A sun gear is wanted for the fast stage of a tiny planetary gearhead. Measure z from the motor's face.

It sits on a knurled 1 mm steel shaft that ends at z 2.1, and drives three acetal planets on a 2.7 mm radius, between z 2.48 and 3.58. They have 18 teeth, module 0.2, 25 degrees, profile shift −0.25, tip diameter 3.94. The fixed ring has 45 teeth, and the stage must give 6:1.

The motor's boss reaches z 0.8. Up to z 2.2 the room is a 3.4 mm bore. From there to z 2.4 lies a thrust washer with a 5 mm bore; the planets can float in against it. The next carrier can float in as far as z 3.5; it has a recess there, 2.6 across and 0.3 deep. The planets may float outward by 0.32 mm and must stay in mesh.

Speed is 15,000 rpm, stall torque 0.0016 N m. The gears are greased, in room air from dry to damp. We need 20,000 a year.

A 6:1 stage with a 45-tooth ring needs 45 / 5 = 9 teeth. At 25 degrees, nine plain teeth would be undercut, so they take a shift of +0.25, which also matches the planets at the 2.7 mm centre distance.

The root is only 1.36 mm across. A shaft bore through it would leave 0.2 mm of wall, so the grip moves to a hub beside the teeth, 2.6 across and 1.2 long. The bore is 0.96, pressed on the knurls, and stops 1.1 deep, where the shaft ends. The toothed part stays solid.

From z 1 the piece is 2.6 long. It ends at z 3.6, 0.1 inside the carrier's recess when that floats fully in, so planets that float outward still overlap it by 0.8 mm.

Each planet takes 1.6 / (3 × 0.9) = 0.6 N, light enough for moulded PA6, which runs well on acetal. The teeth's free end is chamfered to find the planets.

The part in CadQuery (millimetres):

```python
"""Pinion. z = 0 is the hub's end, 1 mm out from the motor's face; the teeth point away from the motor."""

from math import acos, cos, hypot, pi, radians, sin, tan
import cadquery as cq

MOTOR_SHAFT_D = 1
MOTOR_SHAFT_Z = 2.1
MODULE, PRESSURE_ANGLE, SHIFT = 0.2, 25, 0.25
BACKLASH = 0.04
SUN_TEETH = 9
SUN_TIP, SUN_ROOT = 2.24, 1.36  # diameters; the contact ratio with the planets is 1.28, and 1.18 with their play on the carrier's pins taken up
ROOT_R = 0.3 * MODULE
INPUT_W = 1.1
TOOTH_LEAD = 0.25
TOOTH_LEAD_L = 0.15
PIN_LEAD = 0.1
END_RELIEF = 0.1  # how far the pinion reaches into the carrier's recess when that floats fully in
PINION_HUB_D, PINION_HUB_L, PINION_Z = 2.6, 1.2, 1
PINION_PRESS = 0.04
WASHER_T = 0.2
WASHER_Z = 2.2
WASHER_FACE_Z = WASHER_Z + WASHER_T
PINION_L = WASHER_FACE_Z + INPUT_W + END_RELIEF - PINION_Z


def polar(radius, angle):
    return radius * cos(angle), radius * sin(angle)


def gear_outline(teeth, root, tip, shift, thinning):
    """Involute spur teeth, one of them on +x; radial below the base circle."""
    alpha = radians(PRESSURE_ANGLE)
    base = MODULE * teeth / 2 * cos(alpha)
    thickness = MODULE * (pi / 2 + 2 * shift * tan(alpha)) - thinning

    def half(radius):
        roll = acos(min(base / radius, 1))
        return thickness / (MODULE * teeth) + tan(alpha) - alpha - tan(roll) + roll

    foot, top, pitch = max(base, root / 2), tip / 2, 2 * pi / teeth
    middle = (foot + top) / 2
    outline = cq.Workplane("XY").moveTo(*polar(root / 2, -half(foot)))
    for at in (k * pitch for k in range(teeth)):
        if foot > root / 2:
            outline = outline.lineTo(*polar(foot, at - half(foot)))
        outline = (
            outline
            .threePointArc(polar(middle, at - half(middle)), polar(top, at - half(top)))
            .threePointArc(polar(top, at), polar(top, at + half(top)))
            .threePointArc(polar(middle, at + half(middle)), polar(foot, at + half(foot)))
        )
        if foot > root / 2:
            outline = outline.lineTo(*polar(root / 2, at + half(foot)))
        outline = outline.threePointArc(polar(root / 2, at + pitch / 2), polar(root / 2, at + pitch - half(foot)))
    return outline.close()


def spur_gear(outline, root, tip, width):
    """Stands on z = 0. The teeth are chamfered at the far end."""
    blank = (
        cq.Workplane("XZ")
        .polyline([
            (0, 0),
            (tip / 2 + TOOTH_LEAD, 0),
            (tip / 2 + TOOTH_LEAD, width - 2 * TOOTH_LEAD_L),
            (tip / 2 - TOOTH_LEAD, width),
            (0, width),
        ])
        .close()
        .revolve(360, (0, 0, 0), (0, 1, 0))
    )
    return (
        outline.extrude(width)
        .edges("|Z")
        .filter(lambda e: hypot(e.Center().x, e.Center().y) < root / 2 + 0.001)
        .fillet(ROOT_R)
        .intersect(blank)
    )


def sun_gear(width):
    """A gap faces each planet."""
    outline = gear_outline(SUN_TEETH, SUN_ROOT, SUN_TIP, SHIFT, BACKLASH / 2)
    return spur_gear(outline, SUN_ROOT, SUN_TIP, width).rotate((0, 0, 0), (0, 0, 1), 180 / SUN_TEETH)


teeth = sun_gear(PINION_L)
hub = cq.Workplane("XY").circle(PINION_HUB_D / 2).extrude(PINION_HUB_L)
bore = cq.Workplane("XY").circle((MOTOR_SHAFT_D - PINION_PRESS) / 2).extrude(MOTOR_SHAFT_Z - PINION_Z)
pinion = (
    teeth.union(hub)
    .cut(bore)
    .faces("<Z")
    .edges(cq.selectors.RadiusNthSelector(0))
    .chamfer(PIN_LEAD)
)

result = pinion
```
